A robot's column turns on a toothed slewing ring, and cleaners' hands come close to it. Please design the cover round those teeth; two alike make up the round part, so 80 a year.

Heights are from the turntable's underside. The turntable is 606 mm across and 25 mm thick, and the cover turns with it. M5 threads can be put in its rim at half thickness. The teeth reach 570 mm across, from -8 to -58. A fixed plate, nowhere less than 604 mm across, lies below, with its top at -66, and must not be touched. The column's foot, 600 mm across, ends at +49 and should be hidden too. At the back, a separate housing for the drive takes up 200 mm of width. There is no load but a knock or a boot. Powder settles on everything.

A hand must be kept from the teeth without anything rubbing on the fixed plate. I use 2 mm S235 sheet, laser-cut with its holes, rolled to 610 mm outside and painted. It then lies directly on the turntable's rim, which holds it round.

The guard is 112 mm high, from -63 to +49. That covers teeth, turntable and column foot, and leaves 3 mm over the fixed plate: enough to turn freely, too little for a finger.

Each guard spans 160 degrees. Two of them leave about 40 degrees at the back, where the 200 mm drive housing takes up 38. With the halves split, either comes off sideways while the column stands.

Four 5.5 mm holes at 45 degree steps, 75.5 mm above the lower edge, meet M5 screws at the middle of the turntable's rim.

CAD program (FreeCAD, mm):

```python
"""Drum guard. Its lower edge lies on z = 0, which is 63 mm below the turntable's underside."""

import math
import FreeCAD as App
import Part
from FreeCAD import Vector

FLOOR_T = 15
FOOT_T = 20
BOX_H = 117
SEAT_T = 20
RECESS = 2
RING_H = 70
DRUM = 610
DRUM_H = 112
GUARD_T = 2
GUARD_ARC = 160
TABLE_T = 25
COLUMN_FOOT_T = 24
BOX_Z = FLOOR_T + FOOT_T
SEAT_Z = BOX_Z + BOX_H
RING_Z = SEAT_Z + SEAT_T - RECESS
TABLE_Z = RING_Z + RING_H - RECESS
TABLE_TOP = TABLE_Z + TABLE_T
COLUMN_Z = TABLE_TOP + COLUMN_FOOT_T
TABLE_R = DRUM / 2 - GUARD_T
DRUM_Z = COLUMN_Z - DRUM_H
CLEAR = {3: 3.4, 4: 4.5, 5: 5.5, 6: 6.6, 8: 9, 10: 11, 12: 13.5, 16: 17.5, 20: 22}


def polar(r, angle):
    return r * math.cos(math.radians(angle)), r * math.sin(math.radians(angle))


def row(pitch, count, middle=0):
    return [middle + pitch * (k - (count - 1) / 2) for k in range(count)]


GUARD_ANGLES = row(45, 4)
GUARD_SCREW_Z = TABLE_Z + TABLE_T / 2 - DRUM_Z
GUARD_HOLES = [
    Part.makeCylinder(CLEAR[5] / 2, GUARD_T + 1, Vector(*polar(DRUM / 2, a), GUARD_SCREW_Z), -Vector(*polar(1, a), 0))
    for a in GUARD_ANGLES
]

profile = Part.Face(Part.makePolygon([
    Vector(TABLE_R, 0, 0),
    Vector(TABLE_R, 0, DRUM_H),
    Vector(TABLE_R + GUARD_T, 0, DRUM_H),
    Vector(TABLE_R + GUARD_T, 0, 0),
    Vector(TABLE_R, 0, 0),
]))
profile.rotate(Vector(0, 0, 0), Vector(0, 0, 1), -GUARD_ARC / 2)
guard = profile.revolve(Vector(0, 0, 0), Vector(0, 0, 1), GUARD_ARC)
guard = guard.cut(GUARD_HOLES)

result = guard
Part.show(result)
```
